- Bracket under a robot's head box, from which a rod hangs that guides the torch cable.
- Datum: the box's flat underside; y runs outward, and the box ends at y = 77.
- Box: two M5 threads, 14 mm deep, at x = 0, y = 44 and 58.
- Rod: 24 mm across, vertical, axis at x = 0, y = 80. Its upper end is a tenon 20 mm across and 4 mm high with flats 13.9 mm apart, and an M8 thread runs down its middle.
- The flats must stand 25° from x, anticlockwise seen from above, in every build.
- A snagged cable may pull with 100 N in any direction, 96 mm down the rod.
- 200 a year; spatter from below.

The rod's axis lies only 3 mm outside the box, so the screw that holds it ends up partly under the box. Its head has to disappear, and the rod is fitted before the plate goes up.

That stacks up the thickness: 8.5 mm for the M8 head, 5 mm of metal to clamp, and 4.5 mm for the tenon's pocket make 18 mm. The pocket is 14 mm wide, 21 mm long and turned by 25°, so the rod fits only with its flats in line. It is 0.5 mm deeper than the tenon, and the rod's shoulder seats on the plate.

The plate is 59 x 32 mm, milled from 6061-T6 from both sides and black anodised. Two M5 screws from below, sunk 5 mm, hold it. A 100 N pull gives 11.4 N m at the box. Pulled inward, it tips the plate about its inner end and loads the outer screw with about 490 N, which is little for an M5.

CAD program (CadQuery, mm):

```python
"""Hanger plate. Its lower face lies on z = 0, and the box's underside, the brief's datum, at z = 18."""

import cadquery as cq

HANGER_Y = 80
HANGER_T = 18
HANGER_TURN = 25
HANGER_SCREW_Y = (44, 58)
HANGER_PLATE_W = 32
TENON_D, TENON_W, TENON_H = 20, 14, 4
SUNK = {"hanger": 5, "tenon": 8.5}
CLEARANCE = {5: 5.5, 8: 9}
COUNTERBORE = {5: 10, 8: 15}


def rounded(width, height, radius, thickness):
    """A flat plate with rounded corners, standing on z = 0."""
    return cq.Workplane("XY").rect(width, height).extrude(thickness).edges("|Z").fillet(radius)


start, end = HANGER_SCREW_Y[0] - 7, HANGER_Y + HANGER_PLATE_W / 2

tenon = (
    rounded(TENON_D + 1, TENON_W, 3, TENON_H + 0.5)
    .rotate((0, 0, 0), (0, 0, 1), HANGER_TURN)
    .translate((0, HANGER_Y, 0))
)

arm = (
    rounded(HANGER_PLATE_W, end - start, 4, HANGER_T)
    .translate((0, (start + end) / 2, 0))
    # the workplane on the lower face has its y axis along -y
    .faces("<Z").workplane(origin=(0, 0, 0))
    .pushPoints([(0, -y) for y in HANGER_SCREW_Y])
    .cboreHole(CLEARANCE[5], COUNTERBORE[5], SUNK["hanger"])
    .cut(tenon)
    .faces(">Z").workplane(origin=(0, HANGER_Y, HANGER_T))
    .cboreHole(CLEARANCE[8], COUNTERBORE[8], SUNK["tenon"])
)

result = arm
```
